- Function: it carries a whole camera gimbal on a vehicle's deck, and holds the pan motor's shaft still while the motor's housing turns above it.
- The datum is the motor's lower face, on the pan axis. Sizes run downward.
- Motor shaft: a nose of 24.96 mm diameter that ends at 8 mm, with four M4 threads, 14 mm deep, on a 16 mm circle.
- Deck mount: a split clamp with a 30 mm bore, from 34 to 54 mm.
- The motor's housing is 88 mm across and turns at the datum, so nothing fixed may touch it.
- Loads: a 3 g knock from any side on 10 kg, centred 220 mm above the mount's top, and 2.7 N m of motor torque.
- The gimbal must lift off by loosening the clamp alone.
- Rain and grass. 40 a year.

Every surface that matters lies round one axis, so this is a turned piece, in 6061-T6. A 29.96 mm spigot, 19 mm long, drops into the clamp, and a 58 mm shoulder stands on the mount's top.

At the other end the shaft's nose sits in a socket 25 mm wide and 6 mm deep, which centres it. The rim stays 2 mm clear of the turning housing. Under the socket is an 8 mm web, and the four M4 screws come up through it from a 24 mm bore that just passes their heads.

The knock makes 294 N × 0.22 m = 65 N m at the mount. In the spigot, a tube of 30 by 24 mm, that is 41 MPa, far below yield. At the shaft about 57 N m are left. If the nose tips on its edge, the farthest screw takes about 1.6 kN, which an M4 bears.

The part in build123d (millimetres):

```python
"""Pedestal. z = 0 lies in the pan motor's lower face and z runs up, so the brief's downward sizes are negative here."""

import math
from build123d import *

CUT = Mode.SUBTRACT
Z = Vector(0, 0, 1)
CLEARANCE = {2: 2.4, 2.5: 2.9, 3: 3.4, 4: 4.5, 5: 5.5, 6: 6.6}
BEARINGS = {"6800": (10, 12.9, 19, 5), "6901": (12, 15.8, 24, 6), "6803": (17, 19.9, 26, 5), "6904": (20, 25.5, 37, 9), "6905": (25, 30.3, 42, 9)}  # bore, inner ring, outside, width
SLIP = 0.04  # off a shaft that runs or slides in a reamed hole, and on a bored seat that takes retaining compound
BREAK = 0.4  # edges and lead-ins
DECK = (200, 240, 6)
DECK_Z = 171
SHAFT_NOSE = 8
SHAFT_SCREW_R = 8
SOCKET_DEPTH = 6
PAN_FACE_Z = 231
MOUNT_H = 20
MOUNT_BORE = 30
PEDESTAL_D, PEDESTAL_BORE, PEDESTAL_TOP, PEDESTAL_WEB = 58, 24, -7, 8


def rod(a, b, d, mode=Mode.ADD):
    """A round bar from a to b."""
    a, b = Vector(a), Vector(b)
    with Locations(Plane(a, z_dir=b - a)):
        Cylinder(d / 2, (b - a).length, align=(Align.CENTER, Align.CENTER, Align.MIN), mode=mode)


def bore(a, b, d):
    rod(a, b, d, CUT)


def outline(points, r=0):
    """A polygon with rounded corners; a third number is that corner's own radius."""
    face = Face(Wire.make_polygon([p[:2] for p in points]))
    for p in points:
        if radius := p[2] if len(p) > 2 else r:
            face = face.fillet_2d(radius, [face.vertices().sort_by_distance(p[:2])[0]])
    return face


def turned(points, mode=Mode.ADD):
    """Revolves a half section (radius, z) about z."""
    revolve(Plane.XZ * outline(points), Axis.Z, mode=mode)


def stepped(start, *steps, inside=0):
    """The half section of a shaft that begins at z = start, with steps (diameter, z of its end) and both ends chamfered."""
    points, z = [], start
    for d, end in steps:
        if points and 0 < abs(d / 2 - points[-1][0]) < 0.1:  # a slip fit leads into a press fit
            points[-1] = (points[-1][0], z - 0.5)
            z += 0.5
        points += [(d / 2, z), (d / 2, end)]
        z = end
    first, last = points[0][0], points[-1][0]
    return [(inside / 2, start), (first - BREAK, start), (first, start + BREAK), *points[1:-1], (last, z - BREAK), (last - BREAK, z), (inside / 2, z)]


def polar(r, angle):
    return r * math.cos(math.radians(angle)), r * math.sin(math.radians(angle))


def bolt_circle(r, count, first=0):
    return [polar(r, first + 360 * k / count) for k in range(count)]


SHAFT_SCREWS = bolt_circle(SHAFT_SCREW_R, 4)

seat = DECK_Z + DECK[2] + MOUNT_H - PAN_FACE_Z
with BuildPart() as part:
    turned(stepped(seat - MOUNT_H + 1, (MOUNT_BORE - SLIP, seat), (PEDESTAL_D, PEDESTAL_TOP), (38, SOCKET_DEPTH - SHAFT_NOSE)))
    bore(Z * -SHAFT_NOSE, (0, 0, 0), BEARINGS["6905"][0])
    bore(Z * (seat - MOUNT_H), Z * (-SHAFT_NOSE - PEDESTAL_WEB), PEDESTAL_BORE)
    for x, y in SHAFT_SCREWS:
        bore((x, y, -SHAFT_NOSE), (x, y, -SHAFT_NOSE - PEDESTAL_WEB), CLEARANCE[4])

result = part.part
```
